600 a year of the large gear in a cart's front drive, running in grease.

Datum: the face of the wheel shaft's inner ball bearing; lengths run inboard.
- Ratio 102 to 18, centre distance 48 mm. The hardened pinion has 18 teeth of module 0.8, 20 degrees, profile shift +0.3, and lies from 7.8 to 19.5 mm.
- Shaft 17 mm, with a 5 mm key, 16 mm long, standing 2 mm proud, its middle at 10 mm. A circlip closes the seat at 20 mm.
- The bearing's inner ring is about 24 mm across and turns with the shaft; the seal beyond it stands still.
- Housing: 40 mm bore to 7 mm, then a 93 mm chamber to 25 mm.
- Peak torque 33 N m, both ways, for turns on the spot.

The peak of 33 N m puts 33 / 0.0408 = 809 N on the teeth. With 11.5 mm of shared width the contact pressure is 189.8 x 2.49 x √(809/(11.5 x 14.4) x 6.67/5.67), about 1,130 MPa. That is too much for soft steel, so the gear is 42CrMo4 with induction-hardened teeth.

It is turned, then hobbed with 102 teeth and a shift of -0.3, which balances the pinion's and keeps the centres at 48 mm. The rim is 12 mm wide and 82.7 mm across, 5 mm clear of the chamber.

A 24 mm boss reaches 8 mm to the bearing and touches only its inner ring. It also makes the bore 20 mm long, so it fills the space up to the circlip and covers the whole key. Six 16 mm holes on a 50 mm circle take out about 110 g and leave over 6 mm under the teeth.

CAD program (build123d, mm):

```python
"""Spur gear. Its teeth are induction hardened for the peaks of turning on the spot.

The brief's datum, the bearing's face, lies at z = -4 here, and inboard is -z.
"""

import math
from build123d import *

MODULE, SHIFT, BACKLASH = 0.8, 0.3, 0.05
GEAR_TEETH = 102
B6203 = (17, 40, 12)
NOSE_END = 52
WHEEL_BEARINGS = (-4, NOSE_END - B6203[2])
GEAR_Z, GEAR_BOSS_D, GEAR_HOLE_D, GEAR_HOLE_PCD = (-24, -12), 24, 16, 50
SHAFT_D = 17
KEY_W = 5
KEYWAY_R = 10.8


def tan(degrees):
    return math.tan(math.radians(degrees))


def polar(radius, angle):
    return radius * math.cos(math.radians(angle)), radius * math.sin(math.radians(angle))


def circle_of(pcd, angles, z=0):
    return [(*polar(pcd / 2, a), z) for a in angles]


def corners(section):
    """A closed lathe section of (diameter, z) or (diameter, z, edge), where edge is a chamfer, or a radius if negative, as (radius, z, arc that leads there)."""
    points, path = [Vector(p[0] / 2, p[1]) for p in section], []
    for k, (point, given) in enumerate(zip(points, section)):
        if len(given) == 2:
            path.append((point.X, point.Y, 0))
            continue
        back, ahead = (points[k - 1] - point).normalized(), (points[(k + 1) % len(points)] - point).normalized()
        leg = given[2] if given[2] > 0 else -given[2] / tan(back.get_angle(ahead) / 2)
        start, end = point + back * leg, point + ahead * leg
        path += [(start.X, start.Y, 0), (end.X, end.Y, 0 if given[2] > 0 else math.copysign(given[2], ahead.cross(back).Z))]
    return path


def section_sketch(section):
    path = corners(section)
    with BuildSketch(Plane.XZ) as sketch:
        with BuildLine():
            for start, end in zip(path, path[1:] + path[:1]):
                if end[2]:
                    RadiusArc(start[:2], end[:2], -end[2])
                else:
                    Line(start[:2], end[:2])
        make_face()
    return sketch.sketch


def gear_sketch(teeth, shift, backlash=BACKLASH, addendum=1.0, dedendum=1.25):
    """Involute teeth of 20 degrees, the first one on +x."""
    pitch = MODULE * teeth / 2
    base, tip, root = pitch * math.cos(math.radians(20)), pitch + MODULE * (addendum + shift), pitch - MODULE * (dedendum - shift)
    involute = lambda r: math.sqrt((r / base) ** 2 - 1) - math.acos(base / r)
    thickness = MODULE * (math.pi / 2 + 2 * shift * tan(20)) - backlash
    half = lambda r: math.degrees(thickness / 2 / pitch + involute(pitch) - involute(max(r, base)))
    foot = max(base, root)
    flank = (foot, (foot + tip) / 2, tip)
    with BuildLine() as tooth:
        for side in (-1, 1):
            ThreePointArc(*[polar(r, side * half(r)) for r in flank])
            if foot > root:
                Line(polar(root, side * half(root)), polar(foot, side * half(foot)))
        RadiusArc(polar(tip, -half(tip)), polar(tip, half(tip)), -tip)
        RadiusArc(polar(root, half(root)), polar(root, 360 / teeth - half(root)), -root)
    with BuildSketch() as sketch:
        add(Face(Wire([edge.rotate(Axis.Z, 360 * k / teeth) for k in range(teeth) for edge in tooth.wire().edges()])))
    return sketch.sketch


def tooth_gaps(teeth, shift, low, high):
    """What the hob takes from a blank between two heights."""
    with BuildPart() as gaps:
        with BuildSketch(Plane.XY.offset(low)):
            Circle(MODULE * (teeth / 2 + 3))
            add(gear_sketch(teeth, shift, addendum=1.1), mode=Mode.SUBTRACT)
        extrude(amount=high - low)
    return gaps.part


GEAR_D = MODULE * (GEAR_TEETH + 2 - 2 * SHIFT)
GEAR_SECTION = [(SHAFT_D, WHEEL_BEARINGS[0], 0.4), (GEAR_BOSS_D, WHEEL_BEARINGS[0], 0.4), (GEAR_BOSS_D, GEAR_Z[1], -1), (GEAR_D, GEAR_Z[1], 0.4), (GEAR_D, GEAR_Z[0], 0.4), (SHAFT_D, GEAR_Z[0], 0.4)]
GEAR_HOLES = range(30, 360, 60)

with BuildPart() as gear:
    revolve(section_sketch(GEAR_SECTION), Axis.Z)
    add(tooth_gaps(GEAR_TEETH, -SHIFT, *GEAR_Z), mode=Mode.SUBTRACT)
    Box(KEYWAY_R, KEY_W, 200, align=(Align.MIN, Align.CENTER, Align.CENTER), mode=Mode.SUBTRACT)
    with Locations(*circle_of(GEAR_HOLE_PCD, GEAR_HOLES)):
        Hole(GEAR_HOLE_D / 2, 100)

result = gear.part
```
